Two driven rollers pull boards through a thickness planer. This part is the gripping cover on each roller's steel shaft.

- The shaft is 20 mm in diameter over a length of 341 mm. Seen from the infeed side, this length reaches 165 mm to the left and 176 mm to the right of the middle between the bed's rails.
- It turns at 49.5 rpm in the slow gear, which must feed the board at 5 m/min.
- Rails on the bed stand 331 mm apart, and the cover must stay between them. Boards are up to 330 mm wide.
- Springs press the roller on the board with up to 450 N. The drive torque reaches 5 N m before the board slips.
- The planed face must not be marked.
- Wood dust, resin and some chain oil reach it.
- Required: 8,000 a year.

Feed speed sets the diameter: 5,000 / (π x 49.5) = 32 mm. On a 20 mm shaft that leaves a wall of 6 mm, even all round, which can give a little on an uneven board.

The cover is 328 mm long. That is 1.5 mm short of each rail, and it still grips nearly the full width of the widest board. To be centred between the rails, it must end 1 mm short of the left end of the shaft's 20 mm length and 12 mm short of the right end.

NBR rubber grips planed wood without marking it and stands up to chain oil. It is moulded straight onto the finished shaft, over a bonding primer, so it can't creep round or along it. At 5 N m the bond sees only 5,000 / (2π x 10² x 328) = 0.024 MPa, so the shaft needs no knurl or key.

The ends have a 0.4 mm chamfer.

CAD program (OpenSCAD, mm):

```openscad
// Roller rubber.

$fn = 96;

EDGE = 0.4;  // chamfer round both ends
ROLLER_D = 32;
RUBBER_X = 164;
BORE_D = 20;

module rubber() {
    rotate_extrude()
        polygon([
            [BORE_D / 2, -RUBBER_X],
            [ROLLER_D / 2 - EDGE, -RUBBER_X],
            [ROLLER_D / 2, -RUBBER_X + EDGE],
            [ROLLER_D / 2, RUBBER_X - EDGE],
            [ROLLER_D / 2 - EDGE, RUBBER_X],
            [BORE_D / 2, RUBBER_X]
        ]);
}

rubber();
```
